We need a rating label for a vacuum switch bottle, 20,000 a year. It goes on a glazed ceramic cylinder, 61.5 mm in diameter and 94 mm long, with live metal at both ends. Keep it at least 30 mm from each end.

A fitter reads it from the front, without turning the bottle, so it must not wrap far round. It has to stay on for the bottle's whole life in an indoor cubicle, beside warm conductors, and must not lift at the corners when wiped. It is applied by hand after the electrical tests and carries no load.

A self-adhesive polyester film suits smooth glaze, insulates, and bends to the cylinder without cracking. It is 0.15 mm thick and cut on a steel-rule die, which handles a simple outline cheaply in tooling time.

The label is 35 mm wide. On a 61.5 mm cylinder that covers 65° of arc, so all of it can be read from the front. It is 22 mm high and sits 37 mm from one end, which leaves 35 mm at the other.

The corners have a 1 mm radius, because a square corner is where wiping starts to lift a film.

The part in build123d (millimetres):

```python
"""Label. Wrapped round the axis of the ceramic cylinder (the envelope), facing -y. Its lower edge is z = 0, 37 mm above the cylinder's lower end."""

import math
from build123d import *

ENVELOPE_D = 61.5
LABEL_W = 35
LABEL_H = 22
LABEL_T = 0.15
LABEL_R = 1

radius = ENVELOPE_D / 2
arc = math.degrees(LABEL_W / radius)
with BuildPart() as label:
    with BuildSketch(Plane.XZ.rotated((0, 0, -90 - arc / 2))):
        with Locations((radius, 0)):
            Rectangle(LABEL_T, LABEL_H, align=Align.MIN)
    revolve(axis=Axis.Z, revolution_arc=arc)
    fillet(label.edges().sort_by(SortBy.LENGTH)[:4], LABEL_R)

result = label.part
```
